A spring balancer pulls on the crank of a robot's lower arm. This piece joins the balancer's rod to the bearing on the crank pin. The datum is the pin's centre.
- Bearing: spherical roller bearing, 72 mm outside and 28 wide, centred on the rod's axis.
- Rod: a tube 48 mm outside, whose end face is 70 mm from the pin. It has an M36 × 2 thread inside, and a relief of 36.5 mm over its first 7 mm.
- An 8 mm dowel crosses the joint 98 mm from the pin.
- Pull: up to 35 kN, changing with every stroke. The eye turns about 185° on the pin.
- Room: between two ears 46 mm apart, and within 55 mm of the pin except towards the rod. With the arm fully back, the edge of its hub stands 55 mm from the pin and 45° off the rod's axis; on the stop, 1° further, it is 44°.
- 1,500 a year, in a dusty hall.

The pull changes all day, so I want a one-piece eye in tough steel with no weld. It is turned from 42CrMo4 in line with the rod, and then two flats are milled 40 mm apart, which leaves 3 mm to each ear.

The body is 96 mm across, so 12 mm of wall stands beside the bearing at mid-width. The two sides together have about 890 mm², or 39 MPa. The rounded end reaches 52 mm from the pin and clears the 55 mm limit. On the rod's side the body starts to taper 10 mm below the pin's centre. If it started at 24 mm, its shoulder would run into the edge of the hub by 0.1 mm with the arm fully back, and by 0.3 mm on the stop. Starting at 10 mm leaves 3 mm at the hub on the stop, and still 12 mm of wall round the bearing.

The bearing seat is bored 34 mm deep from one side and ends on a shoulder of 64 mm bore. That puts the 28 mm bearing exactly in the middle.

The stud is M36 × 2 and 40 mm long; at its root 35,000 / 884 makes 40 MPa. A 50 mm collar tightens against the rod's end, so the thread stays loaded. The dowel hole is reamed with the eye tight in its rod, since nobody can say beforehand where the thread will stop.

CAD program (CadQuery, mm):

```python
"""Rod eye."""

import math
import cadquery as cq

LEAD_IN = 0.8
EYE_BEARING = (35, 72, 28)
ROD_D = 48
EYE_REACH = 70
EYE_R = 48
EYE_WIDTH = 40
EYE_THREAD = 36

# tapers early, to clear the edge of the arm's hub
taper = math.atan2(EYE_R - 25, 62 - 10)
reach = 40 * math.tan(taper / 2)

eye = (
    cq.Workplane("XZ")
    .moveTo(0, -EYE_REACH - 40)
    .lineTo(16.5, -EYE_REACH - 40)
    .lineTo(18, -EYE_REACH - 38.5)
    .lineTo(18, -EYE_REACH)
    .lineTo(25, -EYE_REACH)
    .lineTo(25, -62)
    .lineTo(EYE_R - reach * math.sin(taper), -10 - reach * math.cos(taper))
    .tangentArcPoint((EYE_R, -10 + reach), relative=False)
    .lineTo(EYE_R, EYE_R - 38)
    .threePointArc(
        (EYE_R - 38 + 38 * math.sqrt(0.5), EYE_R - 38 + 38 * math.sqrt(0.5)),
        (EYE_R - 38, EYE_R),
    )
    .lineTo(0, EYE_R)
    .close()
    .revolve(360, (0, 0), (0, 1))
    .intersect(cq.Workplane("XY").box(200, EYE_WIDTH, 300))
)

# bearing seat, with its lead-in
EYE_FACE = cq.Workplane("XZ", origin=(0, -EYE_WIDTH / 2, 0))
seat = EYE_FACE.circle(EYE_BEARING[1] / 2).extrude(-(EYE_WIDTH + EYE_BEARING[2]) / 2)
eye = eye.cut(seat).faces("<Y").edges("%CIRCLE").chamfer(LEAD_IN)

# shoulder
shoulder = (
    cq.Workplane("XZ", origin=(0, -EYE_WIDTH / 2, 0))
    .circle(64 / 2)
    .extrude(-EYE_WIDTH - 0.5)
)
eye = eye.cut(shoulder)

# lock pin
lock_pin = (
    cq.Workplane("YZ", origin=(EYE_THREAD / 2, 0, -EYE_REACH - 28))
    .circle(8 / 2)
    .extrude(-20)
)
eye = eye.cut(lock_pin)

result = eye
```
